The locked door of a medicine cabinet is a hollow leaf, 918 mm high and 256.5 mm from its free edge to the hinge line. This piece closes its inner side and carries the latch.

Sizes run from the line where the two doors meet (u), 1.5 mm beyond the free edge, and from the bottom (z):

- Ribs, 12 mm thick, at top and bottom, tapped M4 at u = 35, 125 and 215, 6 mm from each end. From u = 241, where a 6 mm fillet begins, they project inward past the lining to reach the hinge.
- Two 20 mm square tubes stand between the ribs at u = 18 and 188.
- Latch: flange 52 x 38 mm on the inner side, M4 screws at u = 50 and 90, z = 870. The strike holds the bolt about 29 mm above them, at z = 899. Its 16 mm key cylinder passes outward at u = 70. The leaf is closed by then, so no spanner gets behind.
- Rubber stops touch at u = 107, top and bottom.

A pull on the locked door loads the latch with 210 N, with the lower corner free to twist. 60 a year.

The latch holds only near the top, so a pull tries to twist the leaf. An open skin would give way; a closed box resists. The lining is therefore a full flat sheet, 256.5 x 918 mm, bonded to both tubes and screwed to the ribs through six 4.5 mm holes. It ends flush with the leaf's free edge.

1.5 mm 5052 aluminium, laser cut, needs no bends. It's also thick enough to hold clinch nuts, which answer the closed leaf: two 5.4 mm holes take M4 nuts pressed in from the hidden side. A pull on the door draws them against the sheet and not out of it. The bolt is held 29 mm above the screws, so the flange pries on its lower edge, 19 mm below them: 210 x (29 + 19) / 19 = 530 N, about 265 N on each nut. Round a 7.9 mm nut that is 7 MPa of shear in the sheet, which is little.

Bending is not little. The flange's lower edge presses back with 530 - 210 = 320 N, 19 mm from the nuts, which makes 6080 N mm. A strip of sheet as wide as the flange would see 6 x 6080 / (52 x 1.5²) = 312 MPa, and 5052-H32 yields at about 190. The sheet beside it takes a share, but no sum shows that this is enough, so as drawn the sheet is too weak behind the latch. A 3 mm plate of the same aluminium, 148 x 90 mm, must be bonded to the hidden side between the tubes, with a 17 mm hole for the cylinder. The two nuts are then pressed into this plate instead of the sheet, and the screws become M4 x 10. Even without the sheet's help it sees only 6 x 6080 / (52 x 3²) = 78 MPa.

The key cylinder passes through a 17 mm hole. At the hinge side both corners are notched, 18 mm wide and 14 mm high, so the ribs reach inward with 2 mm to spare over their thickness.

The model, in CadQuery:

```python
"""Latch lining.

y = -u, and z runs up from the leaf's lower edge. x points outward from the cabinet's middle, so the sheet lies at x = 226.3 to 227.8.
SILL_Z (the leaf's lower edge) and LATCH_Z are heights above the ground.
"""

import cadquery as cq

HALF = 250
SILL_Z = 480
BOND = 0.1
SEAM = 1.5
DOOR_T, DOOR_H, LINING_T, RIB_T = 2, 918, 1.5, 12
STILE = 20
DOOR_IN = HALF - DOOR_T - STILE - 2 * BOND
HINGE = (212, -258)
RIB_SCREWS = (-35, -125, -215)
LATCH_Y = -70
LATCH_Z = 1350
CYLINDER_D = 16
LATCH_SCREWS = (-20, 20)
CLEAR = {3: 3.4, 4: 4.5, 5: 5.5, 6: 6.6, 8: 9, 10: 11}
CLINCH = {4: (5.4, 7.9, 2), 5: (6.4, 8.7, 2), 6: (8.7, 11, 4)}  # hole, body, height


def door_lining():
    windows = (
        cq.Workplane("YZ", origin=(DOOR_IN - LINING_T, 0, 0))
        .pushPoints([(HINGE[1], 0), (HINGE[1], DOOR_H)])
        .rect(36, 2 * RIB_T + 4)
        .extrude(LINING_T)
        .edges("|X")
        .fillet(2)
    )
    return (
        cq.Workplane("YZ", origin=(DOOR_IN - LINING_T, 0, 0))
        .moveTo(HINGE[1], 0)
        .rect(-SEAM - HINGE[1], DOOR_H, centered=False)
        .extrude(LINING_T)
        .cut(windows)
        .pushPoints([(y, z) for y in RIB_SCREWS for z in (RIB_T / 2, DOOR_H - RIB_T / 2)])
        .circle(CLEAR[4] / 2)
        .cutBlind(LINING_T)
    )


result = (
    door_lining()
    .pushPoints([(LATCH_Y + y, LATCH_Z - SILL_Z) for y in LATCH_SCREWS])
    .circle(CLINCH[4][0] / 2)
    .cutBlind(LINING_T)
    .pushPoints([(LATCH_Y, LATCH_Z - SILL_Z)])
    .circle((CYLINDER_D + 1) / 2)
    .cutBlind(LINING_T)
)
```
